Top cover of a robot mower's sealed chassis, IP56, outdoors; 20,000 a year. Datum: x left, y rearward, z up; joint at z 126.
- Tub rim: x ±99, y −282 to 112, corners R30. A 4 mm sponge cord 1.5 outside this line stands 1.1 proud. 3.5 mm screws from below: (±109.5; 62, −42, −130, −222), (±52, −292.5), (±35, 122.5).
- Motor cup below: 70 across, top at (0, −121, 151), the motor's lead above.
- Four rubber posts, feet on z 134: (±40, −204), (±58, 95); 2.9 mm screws 16 either side in x.
- Floating shell: its 24 mm ring round (0, −208), from z 174 up, must stop after 6 mm; 85 N.
- Console: gasket on z 172, screw seats at z 187: (±44, −4), (±32, −104).
- Stop button: 6 mm trunnions at (±35, 13, 179); spring at (0, 50); lands at y 70 with up to 180 N.
- M3 studs: (±14, −268) on z 134, each with a 10 mm wide charging spring whose bow crests 23 behind it; the base's tongue, under 60 wide, slides in over them from the nose. (−56, 62), (−61, 55) on z 172, to sense rain.
- Keypad lead: its plug passes a 22 mm grommet hole at (−22, −86), inside the console's gasket.
- Sensor boards, screwed up against z 161: sensors at (±48, −168), (18, 51); 2.9 mm screws at (±29, −168), (37, 51).
- Caster sensors below the nose: screw heads up to (±53, −254, 134).

The motor and its lead need height in the middle, while the posts stand low. So a raised hump with its top at z 172 rises from a deck at z 134, both with 3.5 mm walls. Ahead of y −232 the deck steps up to z 143 over the caster sensors, on either side of the tongue's channel. PP-GF30 is stiff enough to press the cord between screws and takes up hardly any water. It is injection moulded, with 2 to 3° of draft on the main walls and the parting at the sealing face.

The twelve rim screws enter blind bosses outside the cord, so they open no leak. A 12 mm bollard on a prow of the hump leaves 6 mm to the shell's ring. At its top, 85 N × 7.5 mm over 160 mm³ gives 4 MPa.

The button lands about 5 mm from the hump's rear wall, which backs up the roof, and three ribs stiffen the roof further forward. Open cradles take the trunnions. Each M3 stud has a shallow seat for a bonded seal. The console's screws sit in hollow cups that rise to z 187.

CAD program (build123d, mm):

```python
"""Lid."""

import copy
import math
from build123d import *

SMALL, LARGE = 2.9, 3.5  # thread-forming screws
PILOT = {SMALL: 2.3, LARGE: 2.8}
CLEAR = {SMALL: 3.3, LARGE: 4.0}
BOSS = {SMALL: 6.2, LARGE: 7.4}
PCB = 1.6


def tan(degrees):
    return math.tan(math.radians(degrees))


def both(*points):
    """Each point, and its twin on the other side."""
    return [(side * p[0], *p[1:]) for p in points for side in (1, -1)]


def peg(d, root, tip, draft=1.0):
    """A round boss or core pin, d across at its tip and wider toward its root."""
    radii = [d / 2 + abs(tip - root) * tan(draft), d / 2][:: 1 if tip > root else -1]
    floor = Plane.XY.offset(min(root, tip))
    return Solid.make_cone(*radii, abs(tip - root), floor) if draft else Solid.make_cylinder(d / 2, abs(tip - root), floor)


def rod(d, z0, z1):
    return peg(d, z0, z1, 0)


def pilot(screw, mouth, floor):
    """The cored hole for a thread-forming screw, with its lead-in."""
    way, r = math.copysign(1, floor - mouth), PILOT[screw] / 2 + 0.04
    return turned([(0, mouth), (r + 0.4, mouth), (r, mouth + way * 0.5), (r - abs(floor - mouth) * tan(0.6), floor), (0, floor)])


def turned(profile):
    """The solid of revolution of an outline of (radius, height)."""
    return Solid.revolve(Face(Wire.make_polygon([(r, 0, z) for r, z in profile])), 360, Axis.Z)


def frame(x0, x1, y0, y1, r, z, grow=0.0):
    """A level rectangle with round corners, grown all round."""
    face = Face.make_rect(x1 - x0 + 2 * grow, y1 - y0 + 2 * grow, Plane(((x0 + x1) / 2, (y0 + y1) / 2, z)))
    return (face.fillet_2d(max(r + grow, 0.2), face.vertices()) if r else face).outer_wire()


def pad(x0, x1, y0, y1, r, root, tip, draft=1.0, grow=0.0):
    """A block with these sizes at its root, and narrower toward its tip."""
    return Solid.make_loft([frame(x0, x1, y0, y1, r, root, grow), frame(x0, x1, y0, y1, r, tip, grow - abs(tip - root) * tan(draft))], True)


def rib(a, b, thick, root, tip, draft=0.6):
    run = Vector(*b) - Vector(*a)
    return pad(0, run.length, -thick / 2, thick / 2, 0, root, tip, draft).moved(Pos(*a) * Rot(0, 0, math.degrees(math.atan2(run.Y, run.X))))


def prism(points, way):
    return Solid.extrude(Face(Wire.make_polygon(points)), way)


def through_x(profile, half=200):
    """An outline of (y, z), run right across."""
    return prism([(-half, y, z) for y, z in profile], (2 * half, 0, 0))


def put(shape, *places, mode=Mode.ADD):
    """Adds or cuts a feature at each of the places."""
    add([copy.deepcopy(shape).moved(p if isinstance(p, Location) else Pos(*p)) for p in places] or shape, mode=mode, clean=False)


def cut(shape, *places):
    put(shape, *places, mode=Mode.SUBTRACT)


def done(builder):
    return builder.part.clean().solid()


POSTS = both((40, -204), (58, 95))
POST_SCREWS = 16
BOLLARD, BOLLARD_D, BOLLARD_TOP = (0, -208), 12, 178  # it ends the floating shell's travel, in a ring under the shell
BUMP_MAGNETS = both((48, -168))
HUMP_TOP = 172  # the hump's top, on which console and stop spring stand
CONSOLE_SCREWS, CONSOLE_SEAT = both((44, -4), (32, -104)), 187  # on cups that rise from the lid
STOP_FOOT = 179
STOP_PIVOT_Y = 13
STOP_ARM_X = 30
STOP_ARM_W = 6
TRUNNION_D = 6
CRADLE_X = STOP_ARM_X + STOP_ARM_W / 2 + 2.4
STOP_SPRING = (0, 50)
STOP_MAGNET = (18, 51)
WALL = 3.5
RIM = 126
RIM_W = 6
BASIN = (-99, 99, -282, 112, 30)
RIM_SCREWS = both(*[(109.5, y) for y in (62, -42, -130, -222)], (52, -292.5), (35, 122.5))
HALL_REACH = 19
HALL_PIN, HALL_PIN_HOLE = (-11.5, 2), 2.5  # a moulded pin clocks each board, and takes it only right side up


def rim_ears():
    return [Pos(x, y) * Rot(0, 0, (0 if x > 0 else 180) if abs(x) > BASIN[1] else math.copysign(90, y)) for x, y in RIM_SCREWS]


def hall_pins(places, root, seat):
    """For each Hall board, a pad beside its boss, with the pin that clocks it."""
    through = seat + math.copysign(PCB + 1, seat - root)
    return [(peg(4.4, root, seat) + peg(HALL_PIN_HOLE - 0.2, seat, through)).moved(place * Pos(*HALL_PIN)) for place in places]


DECK_TOP, RIDGE_TOP, RIDGE_Y = 134, 143, -232
HUMP = (-86, 86, -182, 80, 30)
LID_HALL_Z = 161
LID_HALLS = [Pos(x, y) * Rot(0, 0, way) * Pos(HALL_REACH, 0) for x, y, way in (*[(x, y, 180 * (x > 0)) for x, y in BUMP_MAGNETS], (*STOP_MAGNET, 0))]
PROW, PROW_TOP = (-14, 14, -221, -165, 12), 168  # it carries the bollard, and leads a knock into the hump's roof
CHANNEL_HALF = 35  # the base's tongue runs in here, over the heads of the contact screws
CONTACTS, CONTACT_W = both((14, -268)), 10
CONTACT_CROWN, CONTACT_STOP = 23, 5.5  # a rib behind the screw stops the bow before it takes a set
ELECTRODES = [(-56, 62), (-61, 55)]  # near enough for a drop to bridge them
GROMMET_AT, GROMMET_HOLE = (-22, -86), 22  # wide enough for the keypad lead's plug
BONDED_T, STUD_SEAL_D = 1, 6.4  # bonded seals
NUT_T = 2.4

caps = [(x + dx, y) for x, y in POSTS for dx in (-POST_SCREWS, POST_SCREWS)]
step = lambda wall: through_x([(RIDGE_Y - 4 - 0.7 * wall, RIDGE_TOP + 1), (RIDGE_Y - 0.7 * wall, DECK_TOP - wall), (130, DECK_TOP - wall), (130, RIDGE_TOP + 1)])
channel = lambda wall: pad(-CHANNEL_HALF, CHANNEL_HALF, -300, -220, 0, DECK_TOP - wall, RIDGE_TOP + 1, -10, 0.85 * wall)
with BuildPart() as lid:
    put(pad(*BASIN, RIM, RIDGE_TOP, 2, -3.7))
    cut([step(0), channel(0)])
    put(pad(*BASIN, RIM, RIM + WALL + 0.5, 2, RIM_W))
    put(pad(*BASIN, RIM, RIM - 2.5, 8, -3.7))
    put(pad(*HUMP, DECK_TOP - 1, HUMP_TOP, 3))
    fillet(lid.faces().sort_by(Axis.Z)[-1].edges(), 5)
    put(pad(*PROW, DECK_TOP - 1, PROW_TOP, 2))
    put(pad(-9, 5.5, -5.5, 5.5, 5, RIM, RIM + WALL + 0.5, 2), *rim_ears())
    put(peg(BOSS[LARGE], RIM + 1, RIM + 12), *RIM_SCREWS)
    with BuildPart(mode=Mode.PRIVATE) as room:
        put(pad(*BASIN, RIM - 3, RIDGE_TOP - WALL, 2, -3.6 - WALL))
        cut([step(WALL), channel(WALL)])
        put(pad(*HUMP, DECK_TOP - WALL - 1, HUMP_TOP - WALL, 3, 0.15 - WALL))
        fillet(room.faces().sort_by(Axis.Z)[-1].edges(), 2)
        put(pad(*PROW, DECK_TOP - WALL - 1, PROW_TOP - WALL, 2, 0.1 - WALL))
    cut(room.part)
    put([rib((-81.5, y), (81.5, y), 2.4, HUMP_TOP - 1, HUMP_TOP - 10) for y in (24, -40, -70)])
    put([rib((side * (PROW[1] - 2), -190), (side * 93, -190), 2.4, DECK_TOP - 1, RIM + 1) for side in (1, -1)])
    put(peg(BOSS[SMALL], DECK_TOP - 1, DECK_TOP - 8.6), *caps)
    put(peg(BOSS[SMALL], HUMP_TOP - 1, LID_HALL_Z), *LID_HALLS)
    put(hall_pins(LID_HALLS, HUMP_TOP - 1, LID_HALL_Z))
    put(peg(8, HUMP_TOP - 1, HUMP_TOP + 4), STOP_SPRING)
    cut(peg(4, HUMP_TOP - WALL, HUMP_TOP + 2), STOP_SPRING)
    put([peg(BOLLARD_D, PROW_TOP - 1, BOLLARD_TOP).moved(Pos(*BOLLARD)), peg(BOLLARD_D, PROW_TOP - 1, PROW_TOP + 2.5, 35).moved(Pos(*BOLLARD))])
    cut(peg(BOLLARD_D - 5.6, PROW_TOP - WALL, BOLLARD_TOP - 3, 4), BOLLARD)
    for x, in both((CRADLE_X,)):
        notch = peg(TRUNNION_D + 0.3, -3, 3, 0).moved(Pos(x, STOP_PIVOT_Y, STOP_FOOT) * Rot(0, 90, 0))
        put(rib((x, STOP_PIVOT_Y - 5.8), (x, STOP_PIVOT_Y + 5.8), 3.6, HUMP_TOP - 1, STOP_FOOT, 1) - notch)
        put([rib((x, STOP_PIVOT_Y + side * 3.2), (x, STOP_PIVOT_Y + side * 5.6), 3.3, STOP_FOOT, STOP_FOOT + 2, 2) for side in (1, -1)])
    put([rib((x + side * (CONTACT_W / 2 + 1.2), y - 4), (x + side * (CONTACT_W / 2 + 1.2), y + 5), 2, DECK_TOP - 1, DECK_TOP + NUT_T + 1.6, 2) for x, y in CONTACTS for side in (1, -1)])
    put(rib((-CONTACT_W / 2, CONTACT_CROWN), (CONTACT_W / 2, CONTACT_CROWN), 2, DECK_TOP - 1, DECK_TOP + CONTACT_STOP, 2), *CONTACTS)
    cut(pilot(LARGE, RIM, RIM + 10), *RIM_SCREWS)
    cut(pilot(SMALL, DECK_TOP, DECK_TOP - 6.8), *caps)
    cut(pilot(SMALL, LID_HALL_Z, LID_HALL_Z + 9), *LID_HALLS)
    put(peg(11.6, HUMP_TOP - 1, CONSOLE_SEAT), *CONSOLE_SCREWS)
    cut(peg(7.2, HUMP_TOP - WALL, CONSOLE_SEAT - WALL), *CONSOLE_SCREWS)
    cut(rod(CLEAR[LARGE], CONSOLE_SEAT - WALL, CONSOLE_SEAT), *CONSOLE_SCREWS)
    for top, studs in ((HUMP_TOP, ELECTRODES), (DECK_TOP, CONTACTS)):
        cut(rod(3.2, top - WALL, top) + peg(STUD_SEAL_D + 0.2, top, top - BONDED_T), *studs)
    cut(rod(GROMMET_HOLE, HUMP_TOP - WALL, HUMP_TOP), GROMMET_AT)

result = done(lid)
```
